This is the bridge of a gantry that runs over a glazing bench. It rests on two pads that reach from 780 to 965 mm either side of the middle, on uprights at 878. Take x from the middle and depth from the front face.

It carries a 1,840 mm guide rail on top and another on the front, both on welded seats 1,960 mm long. A carriage of 32 kg runs on them. A pump with its pail, 80 kg, hangs 380 mm behind the front face. Keep sag under 0.3 mm and twist under 0.5 mrad at mid-span.

Cables run inside. They need 44 mm ways underneath at x = ±920, 50 mm deep, and in the back at -820, -20 and 400, at mid-height. Buffer screws M8 come 3 mm through the top seat at x = ±955, 23 mm deep. Two small boxes fix to the back at mid-height with M4: one at x = 540 ± 34, one at -950 with two screws on a 52 mm square's diagonal. Sixty a year.

Twist rules out an open section: the pump hangs well behind the supports, and cables want a hollow inside anyway. A closed tube in S235, 100 x 120 x 4 and 1,990 mm long, is sawn and drilled.

Pump and carriage together weigh about 1,100 N. Over 1,756 mm, with a second moment of 3.48 million mm⁴, the sag is 0.17 mm. The tube with its seats, rails and gear rack weighs about 500 N more, spread along the span, which adds 0.05 mm and makes 0.22 mm. The pump's 785 N acts 330 mm behind the tube's centre, which makes 259 N m and 0.3 mrad at mid-span. Both limits are kept without counting the stiffness of the welded seats.

The length covers the 1,960 mm seats and leaves 15 mm at each end for their welds. Five 44 mm holes take grommets for the cables. Two 10 mm holes in the top clear the buffer screws' ends. The 4 mm wall holds nearly six turns of an M4 thread, so the boxes screw straight into it.

CAD program (FreeCAD, mm):

```python
"""Beam. The origin is the tube's centre, so the front face is at y = -50; TOP_RAIL_Y is counted from that face."""

import FreeCAD as App
import Part
from FreeCAD import Vector

FRONT = Vector(0, -1, 0)
UP = Vector(0, 0, 1)
DOWN = Vector(0, 0, -1)


def both(v):
    return -v, v


def grid(xs, ys):
    return [(x, y) for x in xs for y in ys]


def around(centres, pattern):
    return [(x + u, y + v) for x, y in centres for u, v in pattern]


BEAM_STOP_X = -950
STOP_BOX_HOLES = [(-26, -26), (26, 26)]
CROSS_BUFFERS = grid(both(955), [0])
BEAM_L = 1990
BEAM_W = 100
BEAM_H = 120
BEAM_WALL = 4
TOP_RAIL_Y = 23
DUCT_D, DUCT_X, DUCT_BACK_XS = 44, 920, (-20, 400, -820)  # cable ways through pads and beam
JUNCTION_X, JUNCTION_HOLES = 540, grid(both(34), [0])


def on(points, z):
    return [(x, y, z) for x, y in points]


def holes(d, mouths, depth, way=DOWN):
    return [Part.makeCylinder(d / 2, depth, Vector(*p), way) for p in mouths]


def rounded_bar(w, h, radius, length):
    bar = Part.makeBox(length, w, h, Vector(-length / 2, -w / 2, -h / 2))
    return bar.makeFillet(radius, [e for e in bar.Edges if e.BoundBox.XLength > length / 2])


def tube(w, h, wall, length):
    """Hollow section, centred on the plane."""
    outer = rounded_bar(w, h, 2 * wall, length)
    inner = rounded_bar(w - 2 * wall, h - 2 * wall, wall, length)
    return outer.cut(inner)


cuts = holes(DUCT_D, on(grid(both(DUCT_X), [0]), -BEAM_H / 2), BEAM_WALL, UP)
cuts += holes(DUCT_D, [(x, BEAM_W / 2, 0) for x in DUCT_BACK_XS], BEAM_WALL, FRONT)
cuts += holes(10, [(x, TOP_RAIL_Y - BEAM_W / 2, BEAM_H / 2) for x, _ in CROSS_BUFFERS], BEAM_WALL)
cuts += holes(4, [(x, BEAM_W / 2, z) for x, z in around([(JUNCTION_X, 0)], JUNCTION_HOLES) + around([(BEAM_STOP_X, 0)], STOP_BOX_HOLES)], BEAM_WALL, FRONT)

result = tube(BEAM_W, BEAM_H, BEAM_WALL, BEAM_L).cut(cuts)
Part.show(result)
```
